We need 45,000 seals a year for the loudspeaker of a small desk voice box. The speaker is 20 mm in diameter and faces a grille whose holes lie within a 13 mm circle on the same axis. If air leaks from its front to its back, the voice turns thin. A round seat of 20.2 mm bore locates the parts. With the box closed, the gap between the speaker's rim and the mesh-covered grille is 2 mm, and tolerances can open it by up to 0.3 mm. The speaker is supported from behind, indoors in rooms up to 35 °C.

The gap varies, so the seal must be springy. Closed-cell foam is, and air does not pass through it. A free thickness of 3 mm is squeezed by a third at the nominal 2 mm. At 2.3 mm it is still squeezed by 0.7 mm.

The outside is 20 mm, the same as the speaker, and fits the seat. A 14 mm bore clears the 13 mm circle of holes and leaves a sealing band 3 mm wide. Adhesive on both faces holds the ring to mesh and speaker during assembly. The shape is a flat ring, so it is die-cut from sheet.

The part in build123d (millimetres):

```python
"""Speaker gasket. Closed-cell foam, adhesive on both faces, drawn at its free thickness and squeezed by a third"""

from build123d import *

SPEAKER_D = 20
GASKET_BORE = 14
GASKET_T = 3
ON_FLOOR = (Align.CENTER, Align.CENTER, Align.MIN)

with BuildPart() as gasket:
    Cylinder(SPEAKER_D / 2, GASKET_T, align=ON_FLOOR)
    Hole(GASKET_BORE / 2)

result = gasket.part
```
